Needed: the larger wheel of the only gear stage in a solar toy car, which slows the motor 1.9 times. Lengths run outward from the chassis wall beside it.

- Pinion: PA6, module 0.3, 20 degrees, 10 teeth, profile shift +0.25, teeth thinned by 0.02 mm, tips 3.75 mm and roots 2.15 mm across, flanks undercut below the base circle to clear the gear's tips. It spans 0.3 to 2.7 mm.
- Centre distance: 4.4 mm, but bearing play moves it between 4.3 and 4.5.
- Axle: 1.2 mm steel, knurled, 5.2 mm above the table. The gear must turn with it.
- The gear limits the axle's travel toward the wall, and stands 0.3 mm off it when centred.
- A wheel hub butts on its outer face at 2.1 mm.
- It must clear the table by at least 1.5 mm.
- Torque: 0.044 mN m. A trace of grease, no more.
- Yearly number: 300,000.

The ratio and the 10-tooth pinion give 19 teeth. I shift their profile by -0.25, so that with the pinion's +0.25 the pair belongs at 4.35 mm, inside the range of play. The tips are 6.3 mm across and clear the table by 2.05 mm.

The close end decides the backlash. At 4.3 mm the teeth lose 2 x 0.05 x tan 20° = 0.036 mm. I thin these by 0.06 mm, which with the pinion's 0.02 leaves 0.044 mm, so they never jam.

The tooth load is only about 0.015 N, so friction matters more than strength. Acetal slides well on the nylon pinion, and injection moulding forms teeth and bore together. The bore of 1.17 mm is pressed on the knurl, with a chamfer to start it.

The teeth are 1.5 mm wide. Toward the wall stands a hub 2.8 mm across and 0.3 mm long. It alone touches the wall, so the teeth don't rub, and its small diameter keeps the friction torque low.

The model, in CadQuery:

```python
"""Axle gear. The teeth's inner face lies on z = 0, 0.6 mm from the chassis wall (the right cheek) when centred; +z points outward."""

import math
import cadquery as cq

TRACK = 22  # over the wheels' outer faces
AXLE_D = 1.2
BEARING_D = AXLE_D + 0.2  # running fit
END_FLOAT = 0.3  # at each end of an axle
CORNER_R = 0.2
BORE_LEAD = 0.15
PRESS = 0.03  # interference of every hub on its knurled axle
HUB_BORE = AXLE_D - PRESS  # press fit of rims and gear; the axle's knurl bites into it
MODULE, PRESSURE_ANGLE = 0.3, 20
PINION_TEETH, GEAR_TEETH = 10, 19
SHIFT = 0.25  # plus on the pinion, minus on the gear
GEAR_THINNING = 0.06
PINION_TIP_D, GEAR_TIP_D, ROOT_R, TIP_CLEARANCE = 3.75, 6.3, 0.3 * MODULE, 0.25 * MODULE
GEAR_HUB_D, GEAR_HUB_L = 2.8, 0.3
MESH_ROOM = 0.05  # half of what the axle can rise in its bearings
CENTRES = MODULE * (PINION_TEETH + GEAR_TEETH) / 2 + MESH_ROOM
ROOT_ROOM = CENTRES - (BEARING_D - AXLE_D) / 2 - TIP_CLEARANCE  # a root's radius and the other wheel's tip radius together
MOTOR_L = 10  # with its cap
BEARING_WALL = 0.8  # bearers, cheeks, ribs and the motor's cradle
PAN_W = 13.6
MOTOR_FLOAT = 0.2  # between the cheeks
MOTOR_BACK_Y = BEARING_WALL - PAN_W / 2
CRADLE_L = MOTOR_L + MOTOR_FLOAT
STOP_Y = MOTOR_BACK_Y + CRADLE_L
RIGHT_CHEEK_Y = STOP_Y + BEARING_WALL
REAR_HUB_L = (TRACK - PAN_W) / 2 - END_FLOAT
GEAR_Y = RIGHT_CHEEK_Y + END_FLOAT + GEAR_HUB_L
GEAR_W = TRACK / 2 - REAR_HUB_L - GEAR_Y  # the right wheel's hub butts on it


def spur_outline(teeth, shift, thinning, tip_d, root_r):
    """Involute teeth with rounded roots, the first one on +x."""
    alpha = math.radians(PRESSURE_ANGLE)
    pitch_r = MODULE * teeth / 2
    base_r, tip_r = pitch_r * math.cos(alpha), tip_d / 2
    thickness = MODULE * (math.pi / 2 + 2 * shift * math.tan(alpha)) - thinning

    def polar(r, angle):
        return r * math.cos(angle), r * math.sin(angle)

    def flank(r, side, middle, turn=0):
        pressure = math.acos(min(base_r / r, 1))  # radial below the base circle
        angle = thickness / (2 * pitch_r) + math.tan(alpha) - alpha - math.tan(pressure) + pressure
        return polar(r, middle + side * (angle + turn))

    radii = [base_r + (tip_r - base_r) * (k / 5) ** 2 for k in range(6)]
    foot_r = math.sqrt((root_r + ROOT_R) ** 2 - ROOT_R**2)  # where the root's rounding meets the flank
    foot_turn = math.asin(ROOT_R / (root_r + ROOT_R))
    pitch = 2 * math.pi / teeth

    outline = cq.Workplane("XY").moveTo(*flank(foot_r, -1, 0))
    for k in range(teeth):
        middle = k * pitch
        outline = (
            outline.lineTo(*flank(base_r, -1, middle))
            .spline([flank(r, -1, middle) for r in radii[1:]], includeCurrent=True)
            .threePointArc(polar(tip_r, middle), flank(tip_r, 1, middle))
            .spline([flank(r, 1, middle) for r in radii[-2::-1]], includeCurrent=True)
            .lineTo(*flank(foot_r, 1, middle))
            .tangentArcPoint(flank(root_r, 1, middle, foot_turn), relative=False)
            .threePointArc(polar(root_r, middle + pitch / 2), flank(root_r, -1, middle + pitch, foot_turn))
            .tangentArcPoint(flank(foot_r, -1, middle + pitch), relative=False)
        )
    return outline.close()


outline = spur_outline(GEAR_TEETH, -SHIFT, GEAR_THINNING, GEAR_TIP_D, ROOT_ROOM - PINION_TIP_D / 2)
hub = cq.Workplane("XY").circle(GEAR_HUB_D / 2).extrude(-GEAR_HUB_L)  # thrust face against the right cheek
gear = (
    outline.extrude(GEAR_W)
    .union(hub)
    .edges(cq.selectors.NearestToPointSelector((0, 0, 0)))
    .fillet(CORNER_R)
)
gear = gear.faces(">Z").workplane(origin=(0, 0, 0)).hole(HUB_BORE)
gear = gear.faces("<Z").edges(cq.selectors.RadiusNthSelector(0)).chamfer(BORE_LEAD)

result = gear
```
